The moving parts of a 0.1 mg balance turn on small elastic hinges, since any bearing's friction would show in the reading. This part is one such hinge.

- It bridges a 4 mm gap between two flat aluminium seats that lie in one plane, and must bend at the middle of the gap.
- Each seat has an M2.5 clamp screw with a 6 mm washer, 5 mm from the gap's middle.
- The narrowest seat is 9 mm wide. A coil spring stands 9.5 mm from the gap's middle.
- Swing: 0.15° either way. The hinge should resist this as little as possible and return to the same place.
- Load along the hinge: up to 15 N, push or pull, when a hand leans on the pan.
- A strong magnet stands nearby; the hinge must not be drawn to it.
- 10 to 30 °C.
- Eight go into each balance, so 24,000 a year.

Beryllium copper springs back with very little creep and is not magnetic. At 24,000 a year the hinge is blanked from 0.1 mm strip, flat and free of burrs so that it clamps evenly.

Stiffness grows with the cube of the thickness, so 0.2 mm would resist eight times as much. The thin strip must still take a push. At the waist EI is 128,000 x 3.4 x 0.1³ / 12 = 36 N mm². Even if one end could shift sideways, it would buckle only at π² x 36 / 4² = 22 N, against 15 N. In pull the waist sees 15 / (3.4 x 0.1) = 44 MPa.

Two round notches of 1.8 mm radius narrow the 7 mm strip to 3.4 mm. They put the bending line in the middle and lie wholly within the 4 mm gap, so the clamped ends keep their full width.

The strip is 16 mm long, which leaves 1.5 mm to the coil spring. Its 2.8 mm holes let it be aligned before the screws are tightened.

The part in FreeCAD (millimetres):

```python
"""Flexure."""

import FreeCAD as App
import Part
from FreeCAD import Vector

STRIP_T = 0.1
STRIP_W = 7
STRIP_PITCH = 10
HALF_PITCH = STRIP_PITCH / 2


def disc(radius, x, y):
    return Part.Face(Part.Wire(Part.makeCircle(radius, Vector(x, y, 0))))


def strip_plan(*necks):
    """A flexure along y: a screw hole at each end and a waist at each neck."""
    ends = (necks[0] - HALF_PITCH, necks[-1] + HALF_PITCH)
    length = ends[1] - ends[0] + 6
    corner = 1
    core = Part.makePlane(
        STRIP_W - 2 * corner,
        length - 2 * corner,
        Vector(-STRIP_W / 2 + corner, (sum(ends) - length) / 2 + corner, 0),
    )
    plan = core.makeOffset2D(corner)
    waists = [disc(1.8, s * STRIP_W / 2, y) for y in necks for s in (-1, 1)]
    holes = [disc(1.4, 0, y) for y in ends]
    return plan.cut(waists + holes).Faces[0]


strip = strip_plan(0).extrude(Vector(0, 0, STRIP_T))

result = strip
Part.show(result)
```
